A blind user's left hand holds this lower half of a robot's handle, which joins the upper half at z 0 and may be leaned on with 100 N. From the middle of that joint (y towards the rear), two upright tubes of 12 x 17 mm end at y ±64, z −3, and the front one brings a cable to a button board of 16 x 38 mm centred at y −47, which needs room down to z −3; a vibrating pad of 36 x 12 mm on soft foam sits on either side at y 10, z 0, with its base 9.5 mm from the middle. A foil of 10 x 36 mm must sense the palm through the wall, rain that gets in must drain, and ten are needed a year.

Pockets, sockets and a rounded outside in one piece suit powder-printed PA12, which needs no tool for ten a year and is an insulator, as the foil requires.

Between the end blocks runs a bar 94 mm long for the fingers. It is 29 mm wide and 12.5 deep below the joint. The blocks go down to z −30.5, so each tube stands 27.5 mm deep in its socket. Three sunk screws a side hold it there.

The front socket opens into the board's pocket, and that is the cable's way in. A channel 12 mm wide leads on to the pads. Its floor lies at z −9.5, where the foil is glued, with 2 to 3 mm of plastic between it and the hand.

Two 3 mm holes drain the channel at its ends. Screws from below hold the upper half. The front one passes through a pillar left standing in the channel, so the wires run past it on both sides.

The model, in CadQuery:

```python
"""Grip body."""

import cadquery as cq

BOTH = (1, -1)
TUBE_Y = 64
UPPER_TUBE = (12, 17, 2.1, 1.2)
UPPER_TUBE_Z = (770, 982)
GRIP_Z, GRIP_L, GRIP_R, GRIP_BLOCK_L, GRIP_DROP, GRIP_WAIST = 985, 162, 14.5, 34, 16, 12.5
GRIP_BLEND = 8
GRIP_SCREWS = [(1, -8), (1, -22), (-1, -22)]  # outer or inner face of a block, and height
CHANNEL_W, CHANNEL_Y, CHANNEL_Z = 12, (-44, 28), (-9.5, 6)  # for the wires
DRAIN_D, DRAIN_Y = 3, (-41, 26)  # at both ends of the channel
COVER_SCREW_Y, PILLAR = (-22, 34), (10, 7.2)  # the front screw stands in a pillar, the rear one beyond the channel
PAD_L = 36
PAD_W = 12
PAD_SEAT = 9.5
SIDE_PAD_Y = 10
VIBRATOR_SLOT = (10, 4)
BUTTONS_Y = -47
BUTTON_BOARD = (16, 38)
BUTTON_BOARD_Z = 6


def holes(ys, d, z):
    """Holes that go down from the height z, on the middle line of the grip."""
    return cq.Workplane("XY", origin=(0, 0, z)).pushPoints([(0, y) for y in ys]).circle(d / 2).extrude(-GRIP_R)


def tube_points(tube, inset=0.0):
    x, y, bevel = tube[0] / 2 - inset, tube[1] / 2 - inset, round(tube[2] - 0.6 * inset, 1)
    return [(x, y - bevel), (x - bevel, y), (bevel - x, y), (-x, y - bevel), (-x, bevel - y), (bevel - x, -y), (x - bevel, -y), (x, bevel - y)]


BAR_HALF = GRIP_L / 2 - GRIP_BLOCK_L
GRIP_SINK, COVER_SCREW_Z = 3.5, -9.5


def grip_screws(end):
    """The screws of one end block: the point under each head, and its axis."""
    return [((0, end * (TUBE_Y + face * (GRIP_BLOCK_L / 2 - GRIP_SINK)), z), (0, end * face, 0)) for face, z in GRIP_SCREWS]


bar = (
    cq.Workplane("XZ")
    .moveTo(GRIP_R, 0)
    .threePointArc((0, GRIP_R), (-GRIP_R, 0))
    .ellipseArc(GRIP_R, GRIP_WAIST, 180, 360)
    .close()
    .extrude(BAR_HALF + GRIP_BLEND, both=True)
)
end = (
    cq.Workplane("XZ", origin=(0, BAR_HALF, 0))
    .center(0, -GRIP_DROP / 2)
    .slot2D(GRIP_DROP + 2 * GRIP_R, 2 * GRIP_R, 90)
    .extrude(-GRIP_BLOCK_L)
    .faces("<Y").edges().fillet(GRIP_BLEND)
    .faces(">Y").edges().fillet(1.5)
)
body = end.union(end.mirror("XZ")).union(bar)

# The seam with the cover
body = body.cut(cq.Workplane("XY").box(4 * GRIP_R, 2 * GRIP_L, 2 * GRIP_R, centered=(True, True, False)))

# Wire channel, with the pillar left standing
channel_h = CHANNEL_Z[1] - CHANNEL_Z[0]
pillar = (
    cq.Workplane("XY", origin=(0, COVER_SCREW_Y[0], CHANNEL_Z[0]))
    .slot2D(*PILLAR, 90)
    .extrude(channel_h)
)
channel = (
    cq.Workplane("XY", origin=(0, sum(CHANNEL_Y) / 2, CHANNEL_Z[0]))
    .rect(CHANNEL_W, CHANNEL_Y[1] - CHANNEL_Y[0])
    .extrude(channel_h)
    .edges("|Z").fillet(1)
    .cut(pillar)
)
body = body.cut(channel)

# Button board
body = body.cut(
    cq.Workplane("XY", origin=(0, BUTTONS_Y, -3))
    .rect(BUTTON_BOARD[0] + 0.6, BUTTON_BOARD[1] + 0.6)
    .extrude(BUTTON_BOARD_Z + 3)
)

# Side pads and their vibrators
for s in BOTH:
    pad = cq.Plane(origin=(s * PAD_SEAT, SIDE_PAD_Y, 0), xDir=(0, 1, 0), normal=(s, 0, 0))
    body = body.cut(cq.Workplane(pad).rect(PAD_L + 1, PAD_W + 1).extrude(GRIP_R).edges("|X").fillet(3.5))
    body = body.cut(cq.Workplane(pad).slot2D(*VIBRATOR_SLOT).extrude(CHANNEL_W / 2 - PAD_SEAT - 1))

# Tube sockets
for s in BOTH:
    body = body.cut(
        cq.Workplane("XY", origin=(0, s * TUBE_Y, UPPER_TUBE_Z[1] - GRIP_Z))
        .polyline(tube_points(UPPER_TUBE, -0.1))
        .close()
        .extrude(-3 * GRIP_R)
    )

for point, axis in grip_screws(1) + grip_screws(-1):
    seat = cq.Plane(origin=point, xDir=(1, 0, 0), normal=axis)
    body = body.cut(cq.Workplane(seat).circle(3.2 / 2).extrude(-GRIP_BLOCK_L / 2))
    body = body.cut(cq.Workplane(seat).circle(6.2 / 2).extrude(GRIP_SINK + 1))

body = body.cut(holes(COVER_SCREW_Y, 3.2, 0))
body = body.cut(holes(COVER_SCREW_Y, 5.8, COVER_SCREW_Z))
body = body.cut(holes(DRAIN_Y, DRAIN_D, CHANNEL_Z[0]))

result = body
```
